First gear of a small toy launcher's drive, on the motor's shaft.

| Item | Value |
|---|---|
| Motor | up to 20,000 rpm, 1 mN m stalled |
| Shaft | 1.0 mm, with a flat 0.3 mm from its centre |
| Flat, from the motor's end face | 0.4 to 2.4 mm |
| Housing wall, from the same face | 2.8 mm |
| Wheel it drives | PA6, 54 teeth, module 0.4, 20°, profile shift −0.5 |
| Wheel's tip and root diameters | 22.0 and 20.16 mm |
| Wheel's teeth, from the motor's end face | 0.5 to 2.2 mm |
| Centre distance | 12.35 mm |
| Reduction | 6.75 to 1 |

The drive runs in short bursts, unlubricated, in damp air. The gear must not slip on the shaft or walk off it. It goes on by hand, with the motor already in place. Demand is 100,000 a year.

54 / 6.75 gives eight teeth. So few would be undercut and weak at the root, so the profile is shifted outward by 0.5 module, which matches the wheel's shift. The root circle becomes 2.56 mm, and about 0.8 mm of plastic remains round the bore. The tips are cut slightly short, at 4.36 mm, which leaves 0.09 mm to the bottom of the wheel's gaps.

Acetal runs dry against nylon with little wear, and damp air hardly swells it. Load is small: 1 mN m at 1.6 mm radius is 0.6 N on the teeth. Injection moulding forms teeth and bore together.

The bore has the shaft's flat, so torque doesn't depend on friction. It is 0.012 mm tighter than the shaft, for a light press. The gear is 2 mm wide and covers the wheel's teeth on both sides. The end of the flat stops it toward the motor, and the wall, 0.4 mm away, stops it from walking off.

The part in build123d (millimetres):

```python
"""Motor pinion. Driven by the shaft's flat, and trapped between the flat's end and the wall.
z runs along the shaft from the middle of the motor, whose end face lies at z = 6."""

import math
from build123d import *

RIB_DRAFT = 0.6
MOTOR_H = 10.5
BASE_D = 15.2
BASE_T = 2.5
MOTOR_PCD = 10
BEARING_D = 4
BEARING_W = 1.2
BEARING_Z = (0.4, 6.2)
MODULE = 0.4
SHIFT = 0.5
PINION_Z = 8
PINION_PLUS = 0.03
BACKLASH = 0.13
GUN_SHAFT = 1
GUN_FLAT = 0.3
IDLER_WAY = 260
GEAR_X = (4.2, 6.2, 6.5, 8.2)


def polar(radius, angle, centre=(0, 0)):
    return centre[0] + radius * math.cos(math.radians(angle)), centre[1] + radius * math.sin(math.radians(angle))


def rect(x0, x1, y0, y1, r=0):
    return [(x0, y0, r), (x1, y0, r), (x1, y1, r), (x0, y1, r)]


def outline(points, inset=0.0, z=0.0):
    """A closed wire through corners (x, y) or (x, y, radius), drawn inward by inset."""
    spots = [Vector(p[0], p[1], z) for p in points]
    turn = math.copysign(1, sum(a.cross(b).Z for a, b in zip(spots, spots[1:] + spots[:1])))
    bends = []
    for k, p in enumerate(points):
        a, b = (spots[k] - spots[k - 1]).normalized(), (spots[(k + 1) % len(spots)] - spots[k]).normalized()
        corner = spots[k] + Vector(0, 0, turn).cross(a + b) * (inset / (1 + a.dot(b)))
        if len(p) > 2 and p[2]:
            r, half = max(p[2] - inset * turn * math.copysign(1, a.cross(b).Z), 0.2), math.acos(a.dot(b)) / 2
            bends.append((corner - a * r * math.tan(half), corner + (b - a).normalized() * r * (1 / math.cos(half) - 1), corner + b * r * math.tan(half)))
        else:
            bends.append((corner,))
    edges = []
    for bend, following in zip(bends, bends[1:] + bends[:1]):
        if len(bend) > 1:
            edges.append(Edge.make_three_point_arc(*bend))
        edges.append(Edge.make_line(bend[-1], following[0]))
    return Wire(edges)


def lean(height, draft):
    return abs(height) * math.tan(math.radians(draft))


def ruled(sections):
    """A solid through like outlines, straight from each to the next. Flat flanks come out as planes and drafted corners as cones."""
    faces = [Face(sections[0]), Face(sections[-1])]
    for near, far in zip(sections, sections[1:]):
        for a, b in zip(near.edges(), far.edges()):
            p, q, r, s = a @ 0, a @ 1, b @ 1, b @ 0
            flat = a.geom_type == GeomType.LINE and abs((q - p).cross(s - p).normalized().dot(r - p)) < 1e-7
            faces.append(Face(Wire.make_polygon([p, q, r, s])) if flat else Shell.make_loft([Wire(a), Wire(b)], ruled=True).face())
    return Solid(Shell(faces))


class Prism(BasePartObject):
    """An outline extruded from z0 to z1 on the plane at. It narrows toward z1 by its draft, or blends into the outline top."""

    def __init__(self, points, z0, z1, draft=0.0, inset=0.0, top=None, at=Plane.XY, mode=Mode.ADD):
        base = outline(points, inset, z0)
        if draft or top:
            solid = ruled([base, outline(top or points, inset + lean(z1 - z0, draft), z1)])
        else:
            solid = Solid.extrude(Face(base), (0, 0, z1 - z0))
        super().__init__(solid.moved(at.location), mode=mode)


class Peg(BasePartObject):
    """A round boss or hole, d across at z0, that narrows toward z1 by its draft or to the diameter tip."""

    def __init__(self, d, z0, z1, centre=(0, 0), draft=RIB_DRAFT, tip=None, at=Plane.XY, mode=Mode.ADD):
        base = Plane((*centre, z0), x_dir=(0.6, 0.8, 0), z_dir=(0, 0, z1 - z0))
        tip = tip or d - 2 * lean(z1 - z0, draft)
        solid = Solid.make_cylinder(d / 2, abs(z1 - z0), base) if tip == d else Solid.make_cone(d / 2, tip / 2, abs(z1 - z0), base)
        super().__init__(solid.moved(at.location), mode=mode)


def make_motor_base():
    """Base of a different motor, with its bearing tube. The pinion doesn't use it."""
    with BuildPart() as part:
        Peg(BASE_D, 0, BASE_T, draft=0)
        Peg(BEARING_D + 1, 0, BEARING_Z[1] + BEARING_W, draft=0)
        Peg(BEARING_D, -1, MOTOR_H, draft=0, mode=Mode.SUBTRACT)
        with PolarLocations(MOTOR_PCD / 2, 3):
            Peg(1.6, -1, BASE_T + 1, draft=0, mode=Mode.SUBTRACT)
        with PolarLocations(5.4, 3, start_angle=60):
            Prism(rect(-1.8, 1.2, -1.8, 1.8, 0.9), -1, BASE_T + 1, mode=Mode.SUBTRACT)
    return part.part


def gear_plan(teeth, shift, turn=0.0):
    """Involute teeth of 20 degrees, the first one at the angle turn. A pinion's are shifted outward, and a wheel's inward."""
    pitch, angle = MODULE * teeth / 2, math.radians(20)
    base, root, tip = pitch * math.cos(angle), pitch + MODULE * (shift - 1.3), pitch + MODULE * (shift + (0.95 if shift > 0 else 1))
    extra = PINION_PLUS if shift > 0 else -PINION_PLUS - BACKLASH
    involute = lambda r: math.tan(a := math.acos(min(base / r, 1))) - a
    half = lambda r: math.degrees((math.pi / 2 + 2 * shift * math.tan(angle) + extra / MODULE) / teeth + involute(pitch) - involute(r))
    radii, edges = [root, (max(base, root) + tip) / 2, tip], []
    for k in range(teeth):
        middle = turn + 360 * k / teeth
        up, down = ([polar(r, middle + way * half(r)) for r in radii][::-way] for way in (-1, 1))
        edges += [Edge.make_three_point_arc(*up), Edge.make_line(up[-1], down[0]), Edge.make_three_point_arc(*down), Edge.make_line(down[-1], polar(root, middle + 360 / teeth - half(root)))]
    return Face(Wire(edges))


def toothed(teeth, shift, turn, z0, z1):
    extrude(gear_plan(teeth, shift, turn).moved(Pos(0, 0, z0)), z1 - z0, (0, 0, 1))


def flatted(d, flat, z0, z1):
    """A round with one flat, toward +x."""
    with BuildPart() as part:
        Peg(d, z0, z1, draft=0)
        Prism(rect(flat, d, -d, d), z0, z1, mode=Mode.SUBTRACT)
    return part.part


base = make_motor_base()

with BuildPart() as part:
    toothed(PINION_Z, SHIFT, IDLER_WAY, GEAR_X[2] - 0.1, GEAR_X[3] + 0.2)
    add(flatted(GUN_SHAFT - 0.012, GUN_FLAT, 0, 10), mode=Mode.SUBTRACT)

result = part.part
```
